Two of these members tie the left and right legs of a washing drone together and carry its payload frame. 300 are needed a year.

Datum: the aircraft's middle plane (x = 0) and the ground (z = 0), in mm.

- The leg axes pass x = ±173.6 at z = 123 and splay outward by 12° toward the ground. Seen from the side, they also rake by 23.5°, away from the other member toward the ground.
- A clamp on each leg holds the member square to the leg. Its 18 mm seat reaches from 11 to 40 mm from the leg's axis, with an M4 cross bolt at 29 mm. The bolt is square to leg and seat, so the rake turns it 23° from level about the seat's axis, with its higher end away from the welded side tubes.
- Between the legs the member runs level at z = 111.
- Two 16 mm aluminium tubes are welded to its side at x = ±75. They have no other opening, so their air must escape during welding.
- On one of the two, sensor clamps for 18 mm round grip it at x = ±21 to ±37.
- Worst load: 120 N down at each welded tube.
- Wet use and hard landings.

The leg clamps hold the ends square to legs that splay by 12°, yet the middle must run level. One 12° bend near each end settles that. The bends lie at x = ±117, with a 54 mm radius, and start about 12 mm beyond the clamps, so both seats grip straight tube.

The clamps fix the 18 mm diameter. With a 1.5 mm wall the section modulus is 296 mm³. The worst load gives 120 N × 98.6 mm = 11.8 N m, or 40 MPa. Welding softens 6063 locally, but 40 MPa stays below the roughly 65 MPa allowed beside a weld.

The part is bent from stock tube and drilled in a jig. Each end has a 4.2 mm cross hole for the clamp's bolt. A 4 mm vent inside each welded joint lets the hot air out of the closed side tube. The vents lie at mid-height, where vertical bending stresses the wall least. Anodising waits until after welding.

The middle lies about 10 mm below the open ends. Without an outlet, spray that enters at the clamps would stay there, run through the vents into the side tubes and could split them in frost. A 4 mm drain hole in the underside at x = 0 lets it out. That leaves a section modulus of about 230 mm³ there, or 52 MPa, well away from the metal that welding softens.

The part in CadQuery (millimetres):

```python
"""Cross tube."""

import math
import cadquery as cq

SIDES = (1, -1)
RAIL_X = 136
LEG_Y = 158
KNEE_Z = 300
LEG_SPLAY, LEG_RAKE = 12, 23.5
CROSS_D, CROSS_WALL, CROSS_R, CROSS_Z, TEE_Z = 18, 1.5, 54, 111, 123
TEE_TUBE_END = 11
TEE_BOLT = 29
PAYLOAD_X = 75


def tan(degrees):
    return math.tan(math.radians(degrees))


def leg_point(z, end=1):
    """The axis of a left leg at height z, measured from the middle of the gear."""
    return cq.Vector(RAIL_X + (KNEE_Z - z) * tan(LEG_SPLAY), end * (LEG_Y + (KNEE_Z - z) * tan(LEG_RAKE)), z)


def tee_plane(side):
    """A front tee: x along the cross tube's end, y along the leg."""
    flip = lambda v: cq.Vector(side * v.x, v.y, v.z)
    branch, leg = flip(cq.Vector(-1, 0, -tan(LEG_SPLAY))), flip(leg_point(KNEE_Z, -1) - leg_point(TEE_Z, -1))
    return cq.Plane(origin=flip(leg_point(TEE_Z, -1)), xDir=branch, normal=branch.cross(leg) * -side)


CROSS_Y = leg_point(TEE_Z).y
cos_splay, sin_splay = math.cos(math.radians(LEG_SPLAY)), math.sin(math.radians(LEG_SPLAY))
end_x = leg_point(TEE_Z).x - TEE_TUBE_END * cos_splay
end_z = TEE_Z - TEE_TUBE_END * sin_splay
corner_x = leg_point(TEE_Z).x - (TEE_Z - CROSS_Z) / tan(LEG_SPLAY)
setback = CROSS_R * tan(LEG_SPLAY / 2)
inner_x = corner_x - setback
outer_x, outer_z = corner_x + setback * cos_splay, CROSS_Z + setback * sin_splay

path = (
    cq.Workplane("XZ", origin=(0, -CROSS_Y, 0))
    .moveTo(-end_x, end_z)
    .lineTo(-outer_x, outer_z)
    .tangentArcPoint((-inner_x, CROSS_Z), relative=False)
    .lineTo(inner_x, CROSS_Z)
    .tangentArcPoint((outer_x, outer_z), relative=False)
    .lineTo(end_x, end_z)
)
section = cq.Plane(origin=(-end_x, -CROSS_Y, end_z), xDir=(0, 1, 0), normal=(cos_splay, 0, -sin_splay))
tube = cq.Workplane(section).circle(CROSS_D / 2).circle(CROSS_D / 2 - CROSS_WALL).sweep(path)

for side in SIDES:
    bolt = cq.Workplane(tee_plane(side)).center(TEE_BOLT, 0).circle(4.2 / 2).extrude(CROSS_D, both=True)
    tube = tube.cut(bolt)

# weld vents
vents = (
    cq.Workplane("XZ", origin=(0, CROSS_D / 2 - CROSS_Y, CROSS_Z))
    .pushPoints([(s * PAYLOAD_X, 0) for s in SIDES])
    .circle(4 / 2)
    .extrude(CROSS_WALL + 1)
)
# drain, through the lower wall only
drain = cq.Workplane("XY", origin=(0, -CROSS_Y, CROSS_Z - CROSS_D / 2)).circle(4 / 2).extrude(CROSS_WALL + 1)

result = tube.cut(vents).cut(drain)
```
